- Moves one finger of a small two-finger gripper. Two per gripper, 80 a year.
- Driven by a pinion of module 1 with 22 teeth, 5.7 mm wide; its axis is the datum.
- Runs in a slot 6 mm deep, whose sides lie 10 and 16 mm from the pinion's axis; the inner side is open to the pinion.
- Carries a jaw slide, a steel bar 11.8 mm wide that lies on top of it. The two must move as one, without play.
- Travel 25 mm, from closed, with the gripping face level with the pinion's axis, to open.
- In the open position it must run against a screw head whose near side lies 28.5 mm from the axis along the slot.
- Pushes with 91 N at the motor's peak.
- Damp air, a little grease.

The travel and the stop fix the length. Fully open, the end must lie 28.5 - 25 = 3.5 mm outward of the gripping face. The same 3.5 mm, about one tooth, is kept behind the pinion's axis in that position, so the rack is 25 + 2 × 3.5 = 32 mm long.

It is milled from C45 bar, the teeth with a form cutter. The section is 5.9 by 5.9 mm, which leaves about 0.1 mm of play in the slot. At 91 N a tooth root sees some 35 MPa, so the steel needs no hardening for strength.

Two 2.55 mm holes take 2.5 mm dowels from the slide, set in retaining compound. They stand behind teeth, not gaps: behind a gap only 0.3 mm of metal would remain. The wall at the back is thin too, 0.8 mm, but the slot supports it.

The part in FreeCAD (millimetres):

```python
"""Rack."""

import math

import FreeCAD as App
import Part
from FreeCAD import Vector

NOSE_L = 18
GUIDE_Y = 13
SLOT_W = 6
RACK_Z = (2, 8)
MODULE = 1
PINION_TEETH = 22
RACK_L = 32
PLAY = 0.12
STROKE = 25
STOP_SCREW_X = 30.75
CAP_HEAD = {2: (3.8, 1.5), 2.5: (4.5, 2), 3: (5.5, 2.5), 4: (7, 3), 5: (8.5, 4), 6: (10, 5), 8: (13, 6)}


def rod(d, z0, z1):
    return Part.makeCylinder(d / 2, z1 - z0, Vector(0, 0, z0))


def block(x0, x1, y0, y1, z0, z1):
    corner = Vector(min(x0, x1), min(y0, y1), min(z0, z1))
    return Part.makeBox(abs(x1 - x0), abs(y1 - y0), abs(z1 - z0), corner)


BACKLASH = 0.08
PINION_R = MODULE * PINION_TEETH / 2
RACK_END = STOP_SCREW_X - CAP_HEAD[2.5][0] / 2 - STROKE
RACK_TAIL, RACK_GAPS = RACK_END - RACK_L, [k * math.pi * MODULE for k in range(-9, 2)]
JAW_PIN_D, JAW_PINS = 2.5, [Vector(-k * math.pi * MODULE, -GUIDE_Y - 0.8, 0) for k in (3.5, 7.5)]  # behind two teeth


def make_rack():
    flank, half = math.tan(math.radians(20)), (math.pi * MODULE / 2 + BACKLASH) / 2
    rack = block(RACK_TAIL, RACK_END, MODULE - PINION_R, PLAY - GUIDE_Y - SLOT_W / 2, RACK_Z[0] + PLAY, RACK_Z[1] + PLAY / 2)
    points = [Vector(side * (half + y * flank), y, 0) for side, y in ((-1, -1.25 * MODULE), (1, -1.25 * MODULE), (1, 1.2 * MODULE), (-1, 1.2 * MODULE))]
    gap = Part.Face(Part.makePolygon(points + points[:1])).extrude(Vector(0, 0, NOSE_L))
    cutters = [gap.translated(Vector(x, -PINION_R, 0)) for x in RACK_GAPS]
    cutters += [rod(JAW_PIN_D + 0.05, 0, NOSE_L).translated(pin) for pin in JAW_PINS]
    return rack.cut(cutters).removeSplitter()


result = make_rack()
Part.show(result)
```
